- Job: keep spray and wash water out of a speed controller's box, and let its leads in.
- The box's rim and its lid's rim are both 116 × 54 mm outside, corner radius 6, wall 2 mm. Hard stops hold them 1.4 mm apart; between screws the lid may bow away by 0.3 mm.
- Datum: middle of that gap, on the box's centreline. One short end wall has a notch 42 mm wide at the gap and narrowing to 40.8 mm at both ends, from 4 mm toward the box to 8.4 mm toward the lid.
- Leads at the gap's level: 4.5 mm at ±16.8 mm across, 3.5 mm at 0 and ±8.4.
- Leads 5.4 mm toward the lid: 3.5 mm at +8, 2 mm at −1.5, 2.5 mm at −9.5.
- The leads arrive with plugs fitted. The lid comes off for repair; the seal stays on the box.
- Need: 40,000 a year.

A flat gasket on a 2 mm rim would push a thin lid open between its screws. I use a soft bead instead, pressed in EPDM, which stands water and weather. Its foot is 1.4 mm wide, for bonding to the box, and it narrows to a 0.5 mm crest toward the lid. It stands 2 mm high in the 1.4 mm gap, so it is squeezed by 30 %. Where the lid bows 0.3 mm, 15 % is left.

At the notch the bead runs into a wedge, 4.6 mm thick at the gap and thinner toward both ends, so it finds its way into box and lid. It is 0.6 mm larger than the notch at each end and side, and closing the lid presses it round the leads.

The wedge has a hole for each of the eight leads, at its lead's own diameter. The holes are slit after moulding, because a plug won't go through a 2 mm hole. Bead and wedge are one piece, which leaves no joint at the corners of the notch.

The part in build123d (millimetres):

```python
"""Controller seal."""

import math
from collections import namedtuple
from build123d import *

ESC_L = 116
ESC_W = 54
ESC_WALL = 2
SEAL_GAP, SEAL_SQUEEZE, PORT_SQUEEZE = 1.4, 0.6, 0.6  # rubber between each board's box and its lid; the lid squeezes its bead, and both squeeze its ports
SEAL_FOOT, SEAL_CREST = 1.4, 0.5  # the bead's widths; at 40 Shore A it gives more than the lids bow between their screws
ESC_PADS = {name: (48, 8.4 * k) for k, name in enumerate(("minus", "C", "B", "A", "plus"), -2)} | {"bus": (38, -8), "lock": (38, 1.5), "valve": (38, 9.5)}
POWER_D, PHASE_D, BUS_D = 4.5, 3.5, 3.5  # 4 mm2 leads, the windings' sleeved ends, signal leads
CUT = Mode.SUBTRACT
Port = namedtuple("Port", "angle wall middle width span leads")  # the way it faces, its wall's and its own middle, its z from and to; leads: (along, z, d)


def outline(points, z=0, inset=0):
    """A closed wire through corners (x, y, radius), anticlockwise, moved inward by inset."""
    corners, spots = [Vector(p[0], p[1], z) for p in points], []
    for k, corner in enumerate(corners):
        a, b = (corner - corners[k - 1]).normalized(), (corners[(k + 1) % len(corners)] - corner).normalized()
        turn = math.atan2(a.cross(b).Z, a.dot(b))
        inward = Vector(-a.Y - b.Y, a.X + b.X).normalized()
        corner += inward * (inset / math.cos(turn / 2))
        radius = max(points[k][2] - math.copysign(1, turn) * inset, 0.3) if len(points[k]) > 2 else 0
        back, sag = radius * abs(math.tan(turn / 2)), radius * (1 / math.cos(turn / 2) - 1)
        spots.append((corner - a * back, corner + inward * math.copysign(sag, turn), corner + b * back) if radius else (corner,))
    edges = []
    for k, spot in enumerate(spots):
        edges += [Edge.make_three_point_arc(*spot)] if len(spot) == 3 else []
        edges.append(Edge.make_line(spot[-1], spots[(k + 1) % len(spots)][0]))
    return Wire(edges)


def oblong(length, width, radius=0, x=0, y=0):
    return [(x + a * length / 2, y + b * width / 2, *([radius] if radius else [])) for a, b in ((-1, -1), (1, -1), (1, 1), (-1, 1))]


def tiers(points, *levels, at=Plane.XY):
    """A solid through one outline at several (height, inset)."""
    return Solid.make_loft([at * outline(points, z, inset) for z, inset in levels], ruled=True)


def rod(start, end, d):
    way = Vector(end) - Vector(start)
    return Solid.make_cylinder(d / 2, way.length, Plane(start, z_dir=way))


def port_block(port, z0, z1, squeeze=0.0, through=0.0):
    """The wedge of a seal that takes leads through a wall; with no squeeze, the notches for it."""
    at = Plane(Rot(Z=port.angle) * Pos(port.wall, port.middle, 0))
    plan = oblong(4.6 + through, port.width + 2 * squeeze, 0.9)
    return tiers(plan, (z0 - squeeze, 0.6), (-SEAL_GAP / 2, 0), (SEAL_GAP / 2, 0), (z1 + squeeze, 0.6), at=at)


def lead_holes(port, reach=4):
    return [rod((port.wall - 4, u, z), (port.wall + reach, u, z), d).rotate(Axis.Z, port.angle) for u, z, d in port.leads]


ESC_PLAN = oblong(ESC_L, ESC_W, 6)
ESC_LEADS = {"plus": (0, POWER_D), "minus": (0, POWER_D), **dict.fromkeys("ABC", (0, PHASE_D)), "bus": (-5.4, BUS_D), "lock": (-5.4, 2), "valve": (-5.4, 2.5)}
ESC_PORTS = [Port(0, (ESC_L - ESC_WALL) / 2, 0, 42, (-8.4, 4), [(-ESC_PADS[name][1], *rest) for name, rest in ESC_LEADS.items()])]
plan = ESC_PLAN
wall = ESC_WALL
ports = ESC_PORTS
lid = -1

section = [(-SEAL_GAP / 2, SEAL_FOOT), (0, SEAL_FOOT), (SEAL_GAP / 2 + SEAL_SQUEEZE, SEAL_CREST)]
with BuildPart() as p:
    add(tiers(plan, *[(lid * z, (wall - width) / 2) for z, width in section]))
    add(tiers(plan, *[(lid * z, (wall + width) / 2) for z, width in section]), mode=CUT)
    add([port_block(port, *port.span, PORT_SQUEEZE) for port in ports])
    add([hole for port in ports for hole in lead_holes(port)], mode=CUT)

result = p.part
```
